Smoke in a moxa burner's chamber must leave through the filter only. Seal the joint between the chamber's steel floor plate and the plastic shell above it. We build 200 a year.

Origin: the tool axis. The plate's edge runs round a circle of 40.7 mm radius at x = 0 and one of 63.7 mm at x = −117, with straight tangents. The shell's rim presses on the outermost 1.2 mm. An inner wall, 1.4 mm thick, crosses at x = −35; only the side toward −x holds smoke. Four shell bosses, 6.5 mm across, come down at (−76, ±52) and (−160, ±39), with 2.9 mm screws through them.

The gap is 1.0 mm when closed. Keep clear the 68 mm filter at x = −117, an 8 mm hole at (−48, 0) and a 4.1 mm one at (−44, 10). The gas reaches about 85 °C, under slight suction.

Thin plastic rims aren't flat, and four screws press them only lightly, so the seal has to be soft. Self-adhesive silicone foam stands the heat and stays on the plate while the head is put together. At 1.5 mm it is squeezed by a third in the 1.0 mm gap.

It is one closed frame without joints. The border is 10 mm wide: the bosses reach up to 8.9 mm in from the edge, and must press on foam as well, or air would leak in round their screws. The cross strip runs from x = −40 to −30, under the inner wall, and stays 2 mm clear of the nearest hole. Beyond it there is no smoke, so the gasket ends there. The four screw holes are 3.4 mm.

A laser cuts it from sheet, with no cutting die to pay for.

The model, in build123d:

```python
"""Head gasket."""

import math
from functools import cache
from build123d import *

BURNER_X = -117
HEAD_REAR_R = 42
SLAB_R = 65
BAYONET_PLAY = 0.3
GASKET_T = 1.5
GASKET_BORDER = 10
BASE_LIP = 1
PARTITION_X = -35
HEAD_SCREWS = [(-76, 52), (-76, -52), (-160, 39), (-160, -39)]
CLEAR = {2.5: 2.9, 3: 3.4, 4: 4.5, 5: 5.5, 6: 6.6, 8: 9}


def outline(corners):
    """A face in XY from corners (x, y) or (x, y, radius)."""
    edges, ends = [], []
    for before, corner, after in zip(corners[-1:] + corners, corners, corners[1:] + corners[:1]):
        p = Vector(corner[:2])
        if len(corner) == 2:
            ends.append((p, p))
            continue
        u, v = (Vector(before[:2]) - p).normalized(), (Vector(after[:2]) - p).normalized()
        half = math.acos(u.dot(v)) / 2
        ends.append((p + u * (corner[2] / math.tan(half)), p + v * (corner[2] / math.tan(half))))
        edges.append(Edge.make_three_point_arc(ends[-1][0], p + (u + v).normalized() * (corner[2] / math.sin(half) - corner[2]), ends[-1][1]))
    edges += [Edge.make_line(a[1], b[0]) for a, b in zip(ends, ends[1:] + ends[:1]) if (a[1] - b[0]).length > 1e-6]
    return Face(Wire(edges))


def rounded(w, h, r, at=(0, 0)):
    return outline([(at[0] + i * w / 2, at[1] + j * h / 2, r) for i, j in ((1, 1), (-1, 1), (-1, -1), (1, -1))])


def hull(r0, r1, length, z=0):
    """The outline round a circle at the origin and one at x = length."""
    way = math.copysign(1, length)
    s = (r0 - r1) / length
    c = math.sqrt(1 - s * s)
    a, b = [Vector(r0 * s, r0 * c * k, z) for k in (1, -1)], [Vector(length + r1 * s, r1 * c * k, z) for k in (1, -1)]
    return Face(Wire([Edge.make_three_point_arc(a[0], (-way * r0, 0, z), a[1]), Edge.make_line(a[1], b[1]),
                      Edge.make_three_point_arc(b[1], (length + way * r1, 0, z), b[0]), Edge.make_line(b[0], a[0])]))


def head_plan(burner_r, z, inset=0.0):
    return hull(HEAD_REAR_R - inset, burner_r - inset, BURNER_X, z)


def head_plate_plan(inset=0.0):
    return head_plan(SLAB_R, 0, BASE_LIP + BAYONET_PLAY + inset)


@cache
def make_head_gasket():
    """Seals the plate to the shell's rim and partition, so that smoke reaches the blower through the filter only."""
    before = lambda x: Pos(x - 100, 0) * rounded(200, 200, 1)
    with BuildPart() as gasket:
        with BuildSketch():
            add(head_plate_plan() & before(PARTITION_X + 5))
            add(head_plate_plan(GASKET_BORDER) & before(PARTITION_X - 5), mode=Mode.SUBTRACT)
            with Locations(*HEAD_SCREWS):
                Circle(CLEAR[3] / 2, mode=Mode.SUBTRACT)
        extrude(amount=GASKET_T)
    return gasket.part


result = make_head_gasket()
```
